A lift-off lid is held on a wooden box by magnets at its four corners. This part stands in a corner of the box and carries the lower magnet, a brittle disc 6 mm across and 2 mm thick.

Measure from the inside corner at floor level. The wall tops, on which the lid rests, are 48 mm up. The lid's own magnet is centred 7.5 mm from each wall, sunk 0.2 mm into its underside. The two discs must attract over a gap of 0.6 to 0.8 mm and never touch. The lid must not rest on this part, or it would rock.

The part also stops the lid from sliding sideways: a strip under the lid passes with its face 15.5 mm from the side wall, and we want 0.5 mm of play there.

Quantity: 80,000 a year, four to a box.

The strip under the lid passes 15.5 mm from the wall and wants 0.5 mm of play, so the block is 15 mm wide. Made square, it has its centre 7.5 mm from both walls, right under the lid's magnet, and it fits any corner.

It is sawn from square bamboo strip. A plain cut to length is the cheapest way to make 80,000, and two flat sides give it glue faces on both walls.

The length is 47.7 mm, so the top ends 0.3 mm under the wall tops and the lid can't rest on it. A flat-bottomed hole in the top, 6.2 mm across and 2.2 mm deep, sinks the magnet by 0.2 mm. With the lid's 0.2 mm the gap is 0.3 + 0.2 + 0.2 = 0.7 mm. The hole leaves 4.4 mm of wood all round.

The model, in CadQuery:

```python
"""Corner block. The origin is the middle of its foot, at floor level and 7.5 mm from both walls.

FLOOR_T and WALL_TOP count from the floor's underside.
"""

import cadquery as cq

FLOOR_T = 9
WALL_TOP = 57
BLOCK, BLOCK_SHORT = 15, 0.3  # a corner block stands on the floor and ends just under the wall tops
BLOCK_H = WALL_TOP - FLOOR_T - BLOCK_SHORT
MAGNET_T = 2
MAGNET_HOLE, MAGNET_SUNK = 6.2, 0.2  # the magnets never strike each other
MAGNET_DEEP = MAGNET_T + MAGNET_SUNK

result = (
    cq.Workplane("XY")
    .box(BLOCK, BLOCK, BLOCK_H, centered=(True, True, False))
    .faces(">Z")
    .workplane()
    .hole(MAGNET_HOLE, MAGNET_DEEP)
)
```
